- Body of a servo motor, 350 mm long, between two end castings. It holds the stator and carries off about 600 W, to still 40 °C air and the front casting; its wall reaches 110 °C.
- Datum: rear end and shaft axis; z forwards, x right and y up, seen from the front.
- Steel stator, 190.0 mm across, enters from the rear and lies from z = 36 to 300. A 4 mm spring pin through the wall at x = 8, z = 60, under the connector, reaches into a slot in its rim and clocks it as it goes in. Peak torque 221 N m.
- End castings: 191.9 mm spigots with O-rings, 7 mm long at the rear, 9 at the front. At each end, M10 screws at (51, 97) and its quarter turns, and a 6 mm dowel at (-57, 93).
- Top, y = 110: power connector on a pedestal, whose foot is 64 mm wide and reaches from z = 2 to 79, with M4 screws on a 44.45 mm square about z = 37, its leads, and an M5 earth screw at x = -7, z = 63. Two M8 eyebolts, to lift the motor of about 100 kg.
- Stay inside a 220 mm square, clear of 24 mm tool ways at (±83, ±83).
- 2,000 a year.

The outside can be the same along the whole length, so I extrude it in 6063-T6 and get the fins without machining. Three sides have thirteen 5 mm grooves at 8 mm pitch, reaching in to a round shell of 103 mm radius. Each side keeps a wide land at one edge, because a groove there would cut into the M10 thread. The recessed corners leave the tool ways free.

The bore is 189.7 mm. At 190 °C it opens to 190.45 and slips over the stator. At 110 °C aluminium has outgrown steel by 0.2 mm, so 0.1 mm of grip remains. The stator stops on a 186 mm land at z = 300.

Both spigot seats are 192 mm, bored in one holding with the bore so that the bearings line up with the stator. Under the connector the top is milled 0.4 mm deep and left bare, for the gasket and the earth lug. A 44 mm window lets the leads out.

The eyebolts stand at x = ±54, where their 20 mm collars reach from 44 to 64 mm and lie wholly on the flat lands, which run from 40.3 to 64.2. At x = ±57 a collar would hang 2 mm over the edge. The top has only two grooves, 7 mm wide at x = ±36, because a third at x = -46 would leave a land of just 15.5 mm. It would add less than 2 % to the cooling surface.

The part in CadQuery (millimetres):

```python
"""Housing. Its rear end is z = 0 and the shaft's axis is Z.

X_ values and stations count along the shaft from the front casting's mounting face, negative to the rear; the housing's rear end is at -382.
"""

import math
import cadquery as cq

HALF = 110  # half the frame size
ARM = 65  # half the width of an arm
SHELL_R = 103
CORNER_FILLET = 4
PITCH = {2: 0.4, 2.5: 0.45, 3: 0.5, 4: 0.7, 5: 0.8, 6: 1, 8: 1.25, 10: 1.5, 20: 2.5}  # ISO 261 coarse
TAP_DRILL = {2: 1.6, 2.5: 2.05, 3: 2.5, 4: 3.3, 5: 4.2, 6: 5, 8: 6.8, 10: 8.5, 20: 17.5}
FLANGE_L = 32
FRAME_SCREW = (51, 97)  # in a wide land of the top arm; the other three follow by quarter turns
FRAME_THREAD = 28
DOWEL_AT = (-57, 93)
DOWEL_D = 6
DOWEL_IN = 10
HOUSING_L = 350
X_HOUSING = -FLANGE_L - HOUSING_L  # its rear end
STATOR_D, STATOR_SHRINK = 190, 0.3  # the housing goes on at 190 C, and still grips by 0.1 at 110 C
BORE_D = STATOR_D - STATOR_SHRINK
SEAT_D, SEAT_L = 192, 10
ENTRY_D, ENTRY_L, LAND_D, UNDERCUT_D, UNDERCUT_W = 191, 3, 186, 190.4, 6  # the stack enters from the rear and stops on the land
FIN_GAP, FIN_PITCH, FIN_COUNT, FIRST_GAP, FIN_ROUND = 5, 8, 13, 36.5, 0.8
TOP_GROOVE_W, TOP_GROOVES = 7, (36, -36)  # the lands outside them seat the eyebolts
FLUTE_PITCH, FLUTE_DEPTH, FLUTE_FIRST, WALL_FLUTES, SHELL_FLUTES = 2, 0.5, 85.5, 12, 7
LIFT_HOLES, LIFT_THREAD, LIFT_MOUTH = ((-155, -54), (-225, 54)), 16, 10.5  # station and offset; M8 for DIN 580 eyebolts, with 20 mm collars
X_BED, BED_W, BED_DEPTH, BED_R = -302.5, 76, 0.4, 5.5  # milled flat and left bare, for the pedestal, its gasket and the earth lug
BED = HALF - BED_DEPTH
X_WINDOW, WINDOW_D = -349, 44
X_EARTH, EARTH_OFFSET, EARTH_THREAD = -319, -7, 9
X_STACK = -82
X_PIN = -322
PIN_OFFSET = 8
PIN_D = 4
POWER = (57.2, 44.45, 4.4, 3.2, 50.8, 22.4, 45, 7, 5.7)  # shell 32, thread 2-18 UNS
X_POWER = -345
PEDESTAL_THREAD = 11


def polar(r, angle):
    return (r * math.cos(math.radians(angle)), r * math.sin(math.radians(angle)))


def square_of(side):
    return [(x * side / 2, y * side / 2) for x, y in ((1, 1), (-1, 1), (-1, -1), (1, -1))]


def pinwheel(x, y):
    return [(x, y), (-y, x), (-x, -y), (y, -x)]


def chamfered(profile):
    """A turned contour of (radius, z) corners; a third number is that corner's chamfer."""
    points = []
    for k, corner in enumerate(profile):
        if len(corner) == 2:
            points.append(corner)
            continue
        for other in (profile[k - 1], profile[(k + 1) % len(profile)]):
            share = corner[2] / math.dist(corner[:2], other[:2])
            points.append(tuple(corner[i] + (other[i] - corner[i]) * share for i in (0, 1)))
    return points


def turned(profile):
    return cq.Workplane("XZ").polyline(chamfered(profile)).close().revolve(360, (0, 0, 0), (0, 1, 0))


def drill_depth(size, thread):
    return thread + 3 * PITCH[size]


def drilled(diameter, depth):
    """A blind hole down from z = 0, with the drill's point."""
    return turned([(0, 0), (diameter / 2, 0), (diameter / 2, -depth), (0, -depth - 0.3 * diameter)])


def tapped(size, thread, mouth=0):
    """A blind metric thread down from z = 0, with its tap drill and countersink."""
    core, depth, mouth = TAP_DRILL[size] / 2, drill_depth(size, thread), mouth or size + 0.6
    return turned([(0, 0), (mouth / 2, 0), (size / 2, (size - mouth) / 2), (size / 2, -thread), (core, -thread), (core, -depth), (0, -depth - 0.6 * core)])


def facing_down(hole):
    """Turns a hole over, so that it enters from below."""
    return hole.rotate((0, 0, 0), (1, 0, 0), 180)


def on_top(y):
    """A workplane that looks along +Y; its coordinates are z and x."""
    return cq.Workplane("ZX", origin=(0, y, 0))


def holes_at(workplane, points, hole):
    shape = hole.val()
    return workplane.pushPoints(points).eachpoint(lambda loc: shape.moved(loc), True)


def cross():
    return (
        cq.Workplane("XY").rect(2 * HALF, 2 * ARM).extrude(HOUSING_L)
        .union(cq.Workplane("XY").rect(2 * ARM, 2 * HALF).extrude(HOUSING_L))
        .union(cq.Workplane("XY").circle(SHELL_R).extrude(HOUSING_L))
        .edges("|Z")
        .filter(lambda e: math.hypot(e.Center().x, e.Center().y) < SHELL_R + 1)
        .fillet(CORNER_FILLET)
    )


def extrusion():
    """The extruded housing without its bore."""
    body = cross()
    gaps = [FIRST_GAP - FIN_PITCH * k for k in range(FIN_COUNT)]
    for turns, offsets, width in (((90, 180, 270), gaps, FIN_GAP), ((0,), TOP_GROOVES, TOP_GROOVE_W)):  # each groove ends on the shell, in a round root
        grooves = (
            cq.Workplane("XY")
            .pushPoints([(at, math.sqrt(SHELL_R**2 - at**2) + ARM / 2) for at in offsets])
            .slot2D(ARM, width, 90)
            .extrude(HOUSING_L)
        )
        for turn in turns:
            body = body.cut(grooves.rotate((0, 0, 0), (0, 0, 1), turn))
    body = (
        body.edges("|Z")
        .filter(lambda e: max(abs(e.Center().x), abs(e.Center().y)) > HALF - 0.01)
        .fillet(FIN_ROUND)
    )
    walls = [(ARM, FLUTE_FIRST + FLUTE_PITCH * k) for k in range(WALL_FLUTES)]
    shell = [polar(SHELL_R, 45 + math.degrees(FLUTE_PITCH / SHELL_R) * (k - SHELL_FLUTES // 2)) for k in range(SHELL_FLUTES)]
    flutes = (  # fine flutes in the recessed corners
        cq.Workplane("XY")
        .pushPoints(walls + [(y, x) for x, y in walls])
        .polygon(4, 2 * FLUTE_DEPTH)
        .extrude(HOUSING_L)
        .pushPoints(shell)
        .rect(FLUTE_DEPTH * math.sqrt(2), FLUTE_DEPTH * math.sqrt(2))
        .extrude(HOUSING_L)
    )
    for turn in (0, 90, 180, 270):
        body = body.cut(flutes.rotate((0, 0, 0), (0, 0, 1), turn))
    return body


LAND_Z = X_STACK - X_HOUSING
HOUSING_REAR = [(SEAT_D / 2, 0, 1), (SEAT_D / 2, SEAT_L), (ENTRY_D / 2, SEAT_L), (BORE_D / 2, SEAT_L + ENTRY_L)]
HOUSING_UNDERCUT = [(BORE_D / 2, LAND_Z - UNDERCUT_W), (UNDERCUT_D / 2, LAND_Z - UNDERCUT_W), (UNDERCUT_D / 2, LAND_Z)]
HOUSING_FRONT = [(SEAT_D / 2, HOUSING_L, 1), (SEAT_D / 2, HOUSING_L - SEAT_L), (LAND_D / 2, HOUSING_L - SEAT_L, 0.5), (LAND_D / 2, LAND_Z)]
POWER_SCREWS = square_of(POWER[1])

mouths = [[(0, z + way), (SEAT_D / 2 + 2, z + way), (SEAT_D / 2 + 2, z)] for z, way in ((0, -1), (HOUSING_L, 1))]
housing = extrusion().cut(turned(mouths[0] + HOUSING_REAR + HOUSING_UNDERCUT + (mouths[1] + HOUSING_FRONT)[::-1]))

front = cq.Workplane("XY", origin=(0, 0, HOUSING_L))
rear = cq.Workplane("XY")
for hole, points in (
    (tapped(10, FRAME_THREAD), pinwheel(*FRAME_SCREW)),
    (drilled(DOWEL_D - 0.02, DOWEL_IN), [DOWEL_AT]),
):
    housing = housing.cut(holes_at(front, points, hole)).cut(holes_at(rear, points, facing_down(hole)))

housing = housing.cut(holes_at(on_top(HALF), [(x - X_HOUSING, y) for x, y in LIFT_HOLES], tapped(8, LIFT_THREAD, LIFT_MOUTH)))

# the bed runs out at the rear end, and in the grooves at its sides
bed = on_top(BED).rect(2 * (X_BED - X_HOUSING), BED_W).extrude(2 * BED_DEPTH).edges("|Y").fillet(BED_R)
housing = (
    housing.cut(bed)
    .cut(holes_at(on_top(BED), [(X_POWER + x - X_HOUSING, y) for x, y in POWER_SCREWS], tapped(4, PEDESTAL_THREAD)))
    .cut(holes_at(on_top(BED), [(X_EARTH - X_HOUSING, EARTH_OFFSET)], tapped(5, EARTH_THREAD)))
    .copyWorkplane(on_top(BED))
    .pushPoints([(X_PIN - X_HOUSING, PIN_OFFSET)])
    .cskHole(PIN_D, PIN_D + 0.8, 90, depth=HALF / 2)
)

# way for the phase leads
window = on_top(BED).pushPoints([(X_WINDOW - X_HOUSING, 0)]).circle(WINDOW_D / 2).extrude(-HALF / 2)
result = housing.cut(window)
```
